The rear swivel castors of a 170 kg hand-pushed cart do not match the frame's rails. This piece joins one castor to them, on either side of the cart.

- Datum: the swivel axis; x outward, y to the rear.
- Above: two cross rails, 40 mm wide, centred at y = -80 and 80 and ending at x = 20. A side rail covers x = 20 to 60. The cross rails take M8 screws from below, into nuts 20 mm long.
- Below: the castor's top plate, 110 mm in x by 137.5 mm in y, with M10 holes at x = ±38.75, y = ±52.5.
- The castor is 292 mm high; the rails' underside is 300 mm above the floor.
- Load: 834 N upward at the wheel, which trails 90 mm from the axis in any direction.
- Room: x up to 60, y within ±100.
- Two a year, one for each side; dusty floors.

The heights leave exactly 8 mm, so I cut the piece from 8 mm S235 plate by laser and zinc-plate it.

The outer castor bolts lie under the side rail, and the inner ones reach 4 mm under the cross rails. Their heads must therefore be flush: the M10 holes are countersunk from above, and the castor is bolted on before the plate goes to the frame.

The cross rails end at x = 20, so the outer M8 holes sit at x = 8, where a 20 mm nut still fits. The inner ones go to x = -76 for a long lever. That makes the plate 150 x 196 mm and shifts it 17 mm inward. It is symmetrical front to back, so turned half round it serves the other side.

With the wheel pointing outward, and ignoring the side rail's support, 834 N acts 70 mm beyond the cross rails: 58 N m over 196 x 8 mm, or 28 MPa.

The model, in OpenSCAD:

```openscad
// Adapter plate. The origin lies on the swivel's axis; turned half round it serves the left side.

$fn = 96;

BASE_CROSS_YS = [20, 180, 740, 900];
SWIVEL_Y = 820;
CASTOR_HOLES = [77.5, 105];
ADAPTER = [150, 196];
ADAPTER_T = 8;
ADAPTER_SHIFT = -17;
ADAPTER_BOLT_XS = [-76, 8];
ADAPTER_R = 10;
CLEAR_8 = 9;
CLEAR_10 = 11;
eps = 0.01;

ADAPTER_BOLTS = [for (x = ADAPTER_BOLT_XS, i = [2, 3]) [x, BASE_CROSS_YS[i] - SWIVEL_Y]];

function grid(size) = [for (a = [-1, 1], b = [-1, 1]) [a * size[0] / 2, b * size[1] / 2]];

module rounded(size, r) {
    offset(r = r)
        square([size[0] - 2 * r, size[1] - 2 * r], center = true);
}

module holes(d, spots, depth) {
    for (p = spots)
        translate([p[0], p[1], -eps])
            cylinder(d = d, h = depth + 2 * eps);
}

// Holes for ISO 10642 countersunk screws, sunk from the top.
module sunk(d, clear, spots, depth) {
    holes(clear, spots, depth);
    for (p = spots)
        translate([p[0], p[1], depth - 0.62 * d])
            cylinder(r1 = 0.5 * d, r2 = 1.12 * d + eps, h = 0.62 * d + eps);
}

difference() {
    translate([ADAPTER_SHIFT, 0, 0])
        linear_extrude(ADAPTER_T)
            rounded(ADAPTER, ADAPTER_R);
    holes(CLEAR_8, ADAPTER_BOLTS, ADAPTER_T);
    sunk(10, CLEAR_10, grid(CASTOR_HOLES), ADAPTER_T);
}
```
